One of two long rails joining the nose and tail of a drone; 200 a year. x runs aft from the frame's middle; y (inboard positive) and z start at the rail's own middle.

Floor and deck plates lie 40 mm apart, held by M5 bolts at y −6, x −208, −176, −125, 205, 256 and 281. Each has an 8 mm sleeve, 38.5 long, hanging from the deck. A cross bolt, M5, passes at x 134, z 10, with an 8 mm sleeve 25 long entering from outboard.

Rivet nuts outboard: M5 (7 mm hole) at x −150 and 230, z ±12.5; M4 (6 mm) at x −190 and 271, z 0. Inboard: M5 at x −14 and 191, z ±12.5. Cross members butt at y 12.5; leg brackets stand at y −13.5.

A 3 mm data lead runs inside at y 4.5 and turns inboard to cross at x −240 and 300, on a 21 mm radius. A plastic shoe 24 mm high, glued over each end of the inboard wall, keeps the lead off the cut edge. Bending reaches 135 N m at x −14. Outdoors, wet.

Bending of 135 N m and a hollow for the lead both point to box section, and 25 x 40 x 1.5 mm in 6061-T6 fills the space between the plates and the side neighbours. At x −14, with two 7 mm holes out of one wall, the modulus is about 1,820 mm³, so the stress is 74 MPa.

It is sawn from stock, drilled in a jig and anodised. The ends are mitred at 40 degrees, with the inboard wall the shorter: it stops at x −221.5 and 281.5, which lets the lead turn inboard. A square cut at 281.5 would run through the bolt hole at 281; the mitre leaves metal round it.

The top wall is opened to 8.2 mm at each upright bolt, so that the sleeve passes it and bears on the lower wall. The bolt then squeezes the sleeve and not the hollow section. The cross bolt is treated likewise, through the outboard wall.

The part in build123d (millimetres):

```python
"""Left rail."""

import math
from collections import namedtuple
from build123d import *

UP = (Align.CENTER, Align.CENTER, Align.MIN)
PY = (0, 1, 0)
NY = (0, -1, 0)
NZ = (0, 0, -1)
PITCH = {3: 0.5, 4: 0.7, 5: 0.8, 6: 1.0, 10: 1.0}  # ISO metric coarse; M10 is fine
CLEAR = {3: 3.4, 4: 4.5, 5: 5.5, 6: 6.6}  # ISO 273 medium
Hole = namedtuple("Hole", "kind d at along depth lead", defaults=(0,))  # kind: drill, flat, ream, bore, tap or blind tap


def tan(degrees):
    return math.tan(math.radians(degrees))


FRAME_Z = 495  # middle of the rails, and the arms' axes
BOX_W, BOX_H, BOX_WALL, BOX_R = 25, 40, 1.5, 1.5  # stock box section of rails and members
RAIL_FROM, RAIL_TO, RAIL_MITRE = -232, 292, 40  # the mitred mouths let the cables turn inboard
DECK_Z = FRAME_Z + BOX_H / 2
LEG_X = (-150, 230)
PARTITION_X, PARTITION_W = 134, 20
PARTITION_Z = DECK_Z - PARTITION_W / 2
SLEEVE_HOLE = 8.2
BATTERY_X, TANK_X = 197, -14
BATTERY_KEY = -6  # the rivet nuts for the battery's guides stand 6 forward of its middle, so that it can't go home back to front
BOLT_OUT = 6  # the rails' bolts stand outboard of the cable way
NUT_DZ = 12.5  # rivet nuts above and below the cable way in a rail
RIVET_NUT = {4: (6, 9, 10, 4.5, 4.7), 5: (7, 10, 12, 5.5, 5.6)}  # hole, head, length, thread, neck
End = namedtuple("End", "way motor heading bay_x end_x tab_x waist_x rail_bolts cover_screw_x board_x")
NOSE = End(-1, (-637, 630), 128, -152.5, -362.5, -117, -214, (-208, -176, -125), -190, -296)
TAIL = End(1, (631, 643), 59, 267, 424.5, 197, 304, (205, 256, 281), 271, 356)
ENDS = (NOSE, TAIL)


def facing(at, way, x=None):
    """The place at a point whose z axis points that way."""
    return Location(Plane(tuple(at), x_dir=x, z_dir=tuple(way)))


def rod(d, at, along, length, mode=Mode.ADD):
    with Locations(facing(at, along)):
        Cylinder(d / 2, length, align=UP, mode=mode)


def cut_holes(holes):
    for hole in holes:
        rod(hole.d, hole.at, hole.along, hole.depth, Mode.SUBTRACT)
        if hole.kind == "blind tap":
            rod(hole.d - PITCH[hole.d], hole.at, hole.along, hole.depth + 3 * PITCH[hole.d], Mode.SUBTRACT)
        if hole.lead:
            with Locations(facing(hole.at, hole.along)):
                Cone(hole.d / 2 + hole.lead, hole.d / 2, hole.lead, align=UP, mode=Mode.SUBTRACT)


def across(d, x, size, way=NZ, y=0, z=0):
    """A drilled hole right through a tube of that size that lies along x."""
    return Hole("drill", d, (x, y - way[1] * size / 2, z - way[2] * size / 2), way, size)


def sleeved(d, x, y=0):
    """A bolt's hole down through a rail or member, opened out in the top wall for its sleeve."""
    return [across(CLEAR[d], x, BOX_H, y=y), Hole("drill", SLEEVE_HOLE, (x, y, BOX_H / 2), NZ, BOX_WALL)]


RAIL_NUTS = [(x, z) for x in (TANK_X, BATTERY_X + BATTERY_KEY) for z in (-NUT_DZ, NUT_DZ)]
LEFT_RAIL_HOLES = [
    *[hole for end in ENDS for x in end.rail_bolts for hole in sleeved(5, x, -BOLT_OUT)],
    across(CLEAR[5], PARTITION_X, BOX_W, PY, z=PARTITION_Z - FRAME_Z), Hole("drill", SLEEVE_HOLE, (PARTITION_X, -BOX_W / 2, PARTITION_Z - FRAME_Z), PY, BOX_WALL),
    *[Hole("drill", RIVET_NUT[5][0], (x, -BOX_W / 2, z), PY, BOX_WALL) for x in LEG_X for z in (-NUT_DZ, NUT_DZ)],
    *[Hole("drill", RIVET_NUT[4][0], (end.cover_screw_x, -BOX_W / 2, 0), PY, BOX_WALL) for end in ENDS],
    *[Hole("drill", RIVET_NUT[5][0], (x, BOX_W / 2, z), NY, BOX_WALL) for x, z in RAIL_NUTS]]
width = BOX_W
height = BOX_H
start = RAIL_FROM
end = RAIL_TO
holes = LEFT_RAIL_HOLES
mitre = RAIL_MITRE

with BuildPart() as tube:
    with BuildSketch(Plane.YZ.offset(start - width)):
        RectangleRounded(width, height, BOX_R)
        Rectangle(width - 2 * BOX_WALL, height - 2 * BOX_WALL, mode=Mode.SUBTRACT)
    extrude(amount=end - start + 2 * width)
    with BuildSketch():
        lean = width * tan(mitre)
        Polygon((start - lean, -width), (end + lean, -width), (end - lean, width), (start + lean, width), align=None)
    extrude(amount=height, both=True, mode=Mode.INTERSECT)
    cut_holes(holes)

result = tube.part
```
